- Closes a round service hole of 20 mm in the wall of a robot's cast forearm, with wires behind it.
- It lies on a flat, sloping face 82 wide and about 52 long.
- From the hole's centre, the wall has M3 threads at (22, 8) and (-22, -8), with the first figure across the width.
- It carries no load apart from a knock, and keeps dust out on a bead of liquid gasket.
- Visible, and painted like the arm.
- 80 a year.

A flat plate does this job, so I laser it from 2 mm aluminium sheet, with nothing to bend.

The two threads set its length: they lie 22 mm from the middle, and a plate of 68 leaves 12 mm of metal beyond them. Along the slope it measures 44, which gives the gasket a land 12 mm wide beside the hole and still stays inside the flat face. The corners are rounded to 5, so that no point catches a sleeve.

The holes are 3.4. Because they lie on a diagonal, two screws press down both long edges, and that is enough for a cover that only keeps dust out. 5052 doesn't rust where the paint gets scratched.

The part in FreeCAD (millimetres):

```python
"""Forearm hatch."""

import FreeCAD as App
import Part
from FreeCAD import Vector

CLEAR = {3: 3.4, 4: 4.5, 5: 5.5, 6: 6.6, 8: 9, 10: 11}

HATCH_SCREWS = ((22, 8), (-22, -8))

part = Part.makeBox(68, 44, 2, Vector(-34, -22, 0))
part = part.makeFillet(5, [e for e in part.Edges if e.BoundBox.ZLength > 1])
part = part.cut([Part.makeCylinder(CLEAR[3] / 2, 2, Vector(x, y, 0)) for x, y in HATCH_SCREWS])

result = part
Part.show(result)
```
